The barrel of an air cylinder guides a piston in a 63.5 mm bore over 356 mm at up to 500 mm/s, on air without oil. Measured from its front end, it fills the 390.9 mm between two covers; each cover has a 63.4 mm spigot reaching 5 mm inside, with an O-ring 1.5 to 3.65 mm from the tube's end. Four 8 mm tie rods run alongside, their inner edges 35.3 mm from the axis, and clamp the barrel endwise with 17.6 kN. Air inside reaches 17.2 bar, with peaks of about 40 bar near the ends, and the piston seal measures 64.5 mm across before it goes in. The barrel may weigh 0.8 kg, and 5,000 are needed a year.

The mass limit points to aluminium: 6063-T6, extruded and drawn, sawn, faced and hard anodised for the sliding seal. A 68.5 mm outside diameter gives a 2.5 mm wall and stays 1.1 mm clear of the tie rods. Hoop stress is 1.72 × 63.5/5 = 22 MPa at 17.2 bar, and 51 MPa at a 40 bar peak.

Each mouth opens to 64.7 mm, wider than the free piston seal, so the seal meets a slope and no edge. This lead-in is 1.4 mm long and ends just before the O-ring, which seals on the plain bore. The remaining end face, from 64.7 to 67.9 mm, has 333 mm² and carries the clamp force at 53 MPa. The outer edges are broken by 0.3 mm.

The model, in CadQuery:

```python
"""Tube."""

import cadquery as cq

INCH = 25.4
BORE = 2.5 * INCH
BODY_L = 17.75 * INCH
FRONT_T = 1.3 * INCH
REAR_T = 1.06 * INCH
EDGE = 0.3  # broken edge
TUBE_D = 68.5
TUBE_L = BODY_L - FRONT_T - REAR_T
TUBE_LEAD_L, TUBE_LEAD = 1.4, 0.6  # lead-in, wider than the free piston seal

result = (
    cq.Workplane("XZ")
    .polyline(
        [
            (BORE / 2 + TUBE_LEAD, 0),
            (TUBE_D / 2 - EDGE, 0),
            (TUBE_D / 2, EDGE),
            (TUBE_D / 2, TUBE_L - EDGE),
            (TUBE_D / 2 - EDGE, TUBE_L),
            (BORE / 2 + TUBE_LEAD, TUBE_L),
            (BORE / 2, TUBE_L - TUBE_LEAD_L),
            (BORE / 2, TUBE_LEAD_L),
        ]
    )
    .close()
    .revolve(360, (0, 0, 0), (0, 1, 0))
)
```
